A servo motor behind a robot's elbow bends the wrist through a spur gear pair. Design the small gear on the motor's shaft. Distances count from the motor's mounting face.

- Shaft: 19 mm, from a shoulder at 6 mm to its end at 40 mm. Its key is 6 mm wide and 25 mm long and stands 2.5 mm proud. The end has an M6 thread.
- Mating wheel: 74 teeth, module 2, 20°, lying from 53 to 67 mm, its axis 110 mm from the shaft's.
- Another wheel turns across the front from 71 mm on.
- Motor and gear go in together through an 80 mm opening.
- 3.9 N m rated, 11.1 N m peak, 3,000 rpm, both ways, in grease.
- 400 a year.

The centre distance leaves a pitch radius of 110 − 74 = 36 mm, hence 36 teeth. The tips measure 76 mm, which passes the opening. Peak tooth force is only 11.1 / 0.036 = 308 N, so wear decides the material: 16MnCr5, turned, hobbed and carburised. Each tooth is cut 0.1 mm thin, which leaves room for distortion in hardening without grinding.

The wheel lies beyond the shaft's end. A 32 mm hub therefore grips the shaft, and the teeth overhang in front, from 52 to 68 mm. That covers the wheel with 1 mm to spare each side and stays 3 mm behind the next wheel.

A 26 mm counterbore reaches back through the teeth to 41 mm, 1 mm past the shaft's end. An end washer on that floor, pulled by the M6 screw, draws the gear hard against the shaft's shoulder. The keyway takes the torque.

The model, in CadQuery:

```python
"""J5 pinion."""

import math
import cadquery as cq

LEAD_IN = 0.5

# gear
module, teeth = 2, 36
z0, z1 = 52, 68
angle = 20
pitch_r = module * teeth / 2
tip = pitch_r + module
root = pitch_r - 1.25 * module
backlash = max(0.05 * module, 0.04)  # Taken off each tooth.

# motor
shaft, shaft_length, shoulder = 19, 40, 6
key_width, key_hub = 6, 2.8  # DIN 6885 key: its seat is 'hub' deep in the hub.


def polar(r, angle):
    return r * math.cos(math.radians(angle)), r * math.sin(math.radians(angle))


def half_tooth(r):
    """Half the angle that an involute tooth takes at radius r."""
    involute, a = lambda a: math.tan(a) - a, math.radians(angle)
    return (math.pi * module / 2 - backlash) / (2 * pitch_r) + involute(a) - involute(math.acos(min(pitch_r * math.cos(a) / r, 1)))


def tooth_gaps():
    """All that the hob takes from a blank; a tooth stands on +x."""
    over = tip + 0.15 * module
    low = max(root + 0.01, pitch_r * math.cos(math.radians(angle)))
    side = [(r, 180 / teeth - math.degrees(half_tooth(r))) for r in (root, low, (low + over) / 2, over)]
    left, right = ([polar(r, hand * a) for r, a in side] for hand in (1, -1))
    gap = (
        cq.Workplane("XY", origin=(0, 0, z0 - 0.01))
        .moveTo(*left[0])
        .lineTo(*left[1])
        .threePointArc(left[2], left[3])
        .lineTo(*right[3])
        .threePointArc(right[2], right[1])
        .lineTo(*right[0])
        .close()
        .extrude(z1 - z0 + 0.02)
        .val()
    )
    return (
        cq.Workplane("XY")
        .polarArray(0, 180 / teeth, 360, teeth)
        .eachpoint(lambda loc: gap.moved(loc))
    )


def pinion_blank():
    """A sleeve on the motor's shaft; an end washer in the counterbore draws it onto the shaft's shoulder."""
    r, floor = shaft / 2, shaft_length + 1
    hub, room = round(1.6 * r + 0.4), math.ceil(1.3 * r)
    return (
        cq.Workplane("XZ")
        .polyline([
            (r + LEAD_IN, shoulder), (hub, shoulder), (hub, z0), (tip, z0), (tip, z1),
            (room, z1), (room, floor), (r, floor), (r, shoulder + LEAD_IN),
        ])
        .close()
        .revolve(360, (0, 0, 0), (0, 1, 0))
    )


keyway = (
    cq.Workplane("XY", origin=(0, 0, shoulder))
    .box(shaft / 2 + key_hub, key_width, shaft_length + 1 - shoulder, centered=(False, True, False))
)

result = pinion_blank().cut(tooth_gaps()).cut(keyway)
```
